We need the positive electrode of a semi-dry blotting unit: a flat face that presses on wet filter paper over a gel of up to 200 × 200 mm. It hangs under a lid that can sit 2.5 mm aside, inside a tray 219 mm square.

Datum is the centre of the working face, seen from that face. A plastic block backs the plate: a rim 2 mm wide carries its edge, and the recess inside the rim, 206 mm square and 1 mm deep, is full of silicone that bonds the plate and seals its back. M3 screws with heads 6 mm across and 0.8 mm high enter the block at (±92.5, ±92.5). One more at (68.5, −92.5) clamps the plate's back to a metal terminal. No head may stand proud of the face. With heat and damp the block can outgrow the plate by 0.42 mm at a screw.

The plate passes 400 mA into buffer with 20% methanol and gives off oxygen. The lid is lifted by hand, so keep the plate under 0.5 kg. Yearly need: 300.

Oxygen and current dissolve stainless steel here, and bare titanium grows an oxide that stops the current. So the plate is titanium grade 2 with 2 µm of platinum. At 2 mm thick it weighs 210 × 210 × 2 × 0.00451 = 398 g; steel would weigh 0.7 kg. The block supports it, so it needs no more thickness.

The 210 mm square covers the gel by 5 mm a side, and by 2.5 mm when the lid sits aside. It still clears the tray's walls by 2 mm then.

The outline is laser-cut from sheet. The five holes are 4 mm, counterbored 7 mm across and 0.9 mm deep. Screw and head each have 0.5 mm of room all round for the block's growth, and the heads lie 0.1 mm below the face on 1.1 mm of metal. Platinum goes on last, so that it covers the finished holes and the terminal's seat on the back too.

The model, in build123d:

```python
"""Anode. Lies with its working face up, at z = 2; the origin is the centre of its back."""

from build123d import *

PLATE_T = 2
PLATE, PLATE_R, SCREW_AT, TERMINAL_X = 210, 1, 92.5, 68.5
SINK_D = 7
SINK_DEPTH = 0.9
SCREW_HOLE = 4
ANODE_PLUG_X = 79
FIXINGS = [(x, y) for x in (-SCREW_AT, SCREW_AT) for y in (-SCREW_AT, SCREW_AT)]
ANODE_SCREW, ANODE_PLUG = (-TERMINAL_X, -SCREW_AT), (-ANODE_PLUG_X, -SCREW_AT)
SEAT_SCREW, SEAT_PLUG = [(-x, y) for x, y in (ANODE_SCREW, ANODE_PLUG)]  # the same, with the lid turned over
terminal = SEAT_SCREW

with BuildPart() as plate:
    with BuildSketch():
        RectangleRounded(PLATE, PLATE, PLATE_R)
    extrude(amount=PLATE_T)
    with Locations([(*p, PLATE_T) for p in FIXINGS + [terminal]]):
        CounterBoreHole(SCREW_HOLE / 2, SINK_D / 2, SINK_DEPTH)

result = plate.part
```
